- Large gear of a right-angle drive in a grinder's head; it slows the motor between 2.8 and 3.0 times.
- Datum: the point where the shafts cross, on this gear's axis.
- Pinion: straight bevel, 12 teeth, module 1.25, 20 degrees, profile shift +0.35, up to 16,700 rpm.
- Shaft: 10 mm, with a 3 x 3 x 8 mm key that reaches 6.2 mm from the axis.
- The gear rests on a shim 17.7 mm below the datum; a clip on the shaft sits 6.6 mm below.
- Spindle lock: a 6 mm pin, 12 mm from the axis, comes down from above to 10 mm below the datum and must hold the gear still.
- Torque: 1.7 N m, where the driven belt slips.
- Grease, closed case. 4,000 a year.

With a 12-tooth pinion I choose 35 teeth, which gives 2.92 to 1. The two numbers share no factor, so every tooth meets every other and they wear evenly. The gear takes a profile shift of -0.35 to match the pinion's +0.35.

Cutting bevel teeth on 4,000 blanks is slow. Pressed from powder, the teeth, bore, keyway and lock holes all come from one stroke, because the straight teeth and the holes leave the die along the axis. The part is sintered, hardened to 40 HRC, and ground in the bore.

The toothed rim is 43.8 mm across. A 15.6 mm hub reaches down to the shim and leaves 1.4 mm outside the keyway. The key carries 1.7 N m / 5 mm = 340 N.

Three 6.4 mm holes take the lock pin, which enters them by 3 mm. The user turns the spindle a third of a turn at most to find one.

The part in FreeCAD (millimetres):

```python
"""Crown gear."""

from math import acos, atan2, cos, pi, radians, sin, tan

import FreeCAD as App
import Part
from FreeCAD import Vector

B6201 = (12, 32, 10, 18.4)
LOWER_BEARING = -28
MODULE, PINION_TEETH, CROWN_TEETH, SHIFT, BACKLASH = 1.25, 12, 35, 0.35, 0.12
CROWN_FACE = -7
CROWN_BORE = 10
KEY_W = 3
KEY_SEAT = 3.2
SHIM_T = 0.3
CROWN_D = 43.8
CROWN_HEEL = -13
CROWN_HUB = 15.6
LOCK_HOLE = 6.4
LOCK_HOLES = 3
LOCK_R = 12


def turned(*profile):
    """A solid of revolution about z from (radius, z) corners."""
    points = [Vector(r, 0, z) for r, z in profile]
    face = Part.Face(Part.makePolygon(points + points[:1]))
    return face.revolve(Vector(0, 0, 0), Vector(0, 0, 1), 360)


GEAR_BACK = LOWER_BEARING + B6201[2]
CROWN_BACK = GEAR_BACK + SHIM_T  # the shim is picked from 0.1 to 0.5 to set the mesh, and the gear is pressed down on it


def bevel_gear(blank, teeth, mate, shift):
    """Straight 20 degree bevel teeth with their apex at the origin."""
    cone, pitch, pressure = atan2(teeth, mate), MODULE * teeth / 2, radians(20)
    back = pitch / cos(cone)
    base, root, tip = back * cos(pressure), back + MODULE * (shift - 1.25), back + MODULE * (shift + 1.15)
    half_gap = (MODULE * (pi / 2 - 2 * shift * tan(pressure)) + BACKLASH) / (2 * back)

    def flank(r):
        roll = acos(min(base / r, 1))
        angle = half_gap + tan(roll) - roll - tan(pressure) + pressure - 0.25 * max(1 - r / base, 0)
        return r * sin(angle), r * cos(angle) - back

    sections = []
    for k in (0.55, 1.2):
        origin = Vector(k * pitch, 0, -k * pitch / tan(cone))

        def place(x, y):
            return origin + Vector(y * cos(cone), x, y * sin(cone))

        flank_points = [(k * x, k * y) for x, y in map(flank, (root, back, tip))]
        right = [place(x, y) for x, y in flank_points]
        left = [place(-x, y) for x, y in flank_points]
        top = place(0, 3 * k * MODULE)
        sections.append(
            Part.Wire([
                Part.Arc(right[0], right[1], right[2]).toShape(),
                Part.LineSegment(right[2], top).toShape(),
                Part.LineSegment(top, left[2]).toShape(),
                Part.Arc(left[2], left[1], left[0]).toShape(),
                Part.LineSegment(left[0], right[0]).toShape(),
            ])
        )
    gap = Part.makeLoft(sections, True, True)
    gaps = [gap.rotated(Vector(0, 0, 0), Vector(0, 0, 1), i * 360 / teeth) for i in range(teeth)]
    return turned(*blank).cut(gaps)


def keyed(bore):
    """The crown gear's bore and keyway."""
    width = KEY_W + 0.2
    key = Part.makeBox(KEY_SEAT + width, width, 120, Vector(0, -width / 2, -60))
    key = key.makeFillet(0.15, [e for e in key.Edges if e.Length > 100])
    return key.fuse(Part.makeCylinder(bore / 2, 120, Vector(0, 0, -60)))


blank = [(0, CROWN_FACE), (15.6, CROWN_FACE), (16.4, -5), (CROWN_D / 2, -6.7), (CROWN_D / 2, CROWN_HEEL),
         (CROWN_HUB / 2, CROWN_HEEL), (CROWN_HUB / 2, CROWN_BACK), (CROWN_BORE / 2 + 0.7, CROWN_BACK), (CROWN_BORE / 2 + 0.2, CROWN_BACK + 0.3),
         (0, CROWN_BACK + 0.3)]
lock_holes = []
for i in range(LOCK_HOLES):
    angle = radians(-90 + i * 360 / LOCK_HOLES)
    lock_holes.append(
        Part.makeCylinder(LOCK_HOLE / 2, 60, Vector(LOCK_R * cos(angle), LOCK_R * sin(angle), -60))
    )

result = (
    bevel_gear(blank, CROWN_TEETH, PINION_TEETH, -SHIFT)
    .cut(keyed(CROWN_BORE))
    .cut(lock_holes)
    .removeSplitter()
)
Part.show(result)
```
